Side knocks of 50 N must be kept off a free 2.47 mm measuring rod by a fixed sleeve around it, with at least 0.5 mm of air all round. Heights count from the top of its holder, whose 6 mm H7 bore runs from 0.3 to 7.8 mm down, with a clamp screw bearing at 3.8 mm down. A separate ring with a 6.05 mm hole lies between 1.2 and 3.7 mm up and must be trapped under the sleeve. A plastic collar, bored 5.92 mm and 7 mm deep, is pressed on from above and must seat at 43.7 mm. The knock can land 52.2 mm up. Outside diameter is limited to 13 mm. The sleeve comes out for repair and must return to its place; it works in room air above chips, and 200 are made each year.

The knock sizes this part. I start from hard-drawn 304 tube, 6.5 mm outside and 4 mm inside, which yields near 500 MPa and needs no boring. The rod keeps 0.765 mm of air a side.

The foot is turned to 5.98 mm, a close sliding fit, and fills the holder's bore. At the bore's mouth it sees 50 N × 52.5 mm / 16.8 mm³ = 156 MPa. The step back to 6.5 mm forms the shoulder that traps the ring.

Where the clamp screw bears, a neck 5.6 mm across and 3 mm wide takes its mark below the fitting surface, so the tube still slides out. It also keeps the tube from being pulled off.

At the top, a 6 mm spigot, 6.5 mm long, gives the collar 0.08 mm of interference and a shoulder to seat on. A taper leads the collar on. The spigot is knurled, because plastic creeps and loses its grip. Foot and shoulder are turned in one chucking.

The part in build123d (millimetres):

```python
"""Guard tube. Its z = 0 is the shoulder, 3.7 above the holder's top.
HEIGHT, FRONT_SCREW_Z and ARCH_Z count from a level 32.8 below the holder's top."""

from build123d import *

HEIGHT = 34
FRONT_SCREW_Z = 29
ARCH_Z = 25
GUARD_BORE = 6
TUBE_D, TUBE_BORE, TUBE_L = 6.5, 4, 40
RING_H = 2.5
TUBE_Z = HEIGHT + RING_H
TUBE_FOOT_D, TUBE_FOOT_L, TUBE_CHAMFER = GUARD_BORE - 0.02, TUBE_Z - ARCH_Z, 0.3
NECK_D = 5.6
NECK_W = 3
NECK_Z = FRONT_SCREW_Z - TUBE_Z
SPIGOT_D = 6
SPIGOT_L = 6.5
TUBE_TOP, LEAD_IN = TUBE_L + SPIGOT_L, (0.3, 0.8)


def half_section(*points):
    """The sketch of a round piece: (radius, z) corners."""
    with BuildSketch(Plane.XZ) as section:
        Polygon(*points, align=None)
    return section.sketch


def recess(d, neck, z, width):
    """Corners of a groove round a shaft, rising."""
    return [(d / 2, z - width / 2), (neck / 2, z - width / 2), (neck / 2, z + width / 2), (d / 2, z + width / 2)]


r, bore, foot, spigot = TUBE_D / 2, TUBE_BORE / 2, TUBE_FOOT_D / 2, SPIGOT_D / 2
with BuildPart() as tube:
    # The spigot has a diamond knurl, which keeps the collar on as the acetal creeps; it is drawn smooth
    revolve(half_section((bore, -TUBE_FOOT_L), (foot - TUBE_CHAMFER, -TUBE_FOOT_L), (foot, TUBE_CHAMFER - TUBE_FOOT_L),
                         *recess(TUBE_FOOT_D, NECK_D, NECK_Z, NECK_W), (foot, 0), (r, 0),
                         (r, TUBE_L), (spigot, TUBE_L), (spigot, TUBE_TOP - LEAD_IN[1]),
                         (spigot - LEAD_IN[0], TUBE_TOP), (bore, TUBE_TOP)), Axis.Z)

result = tube.part
```
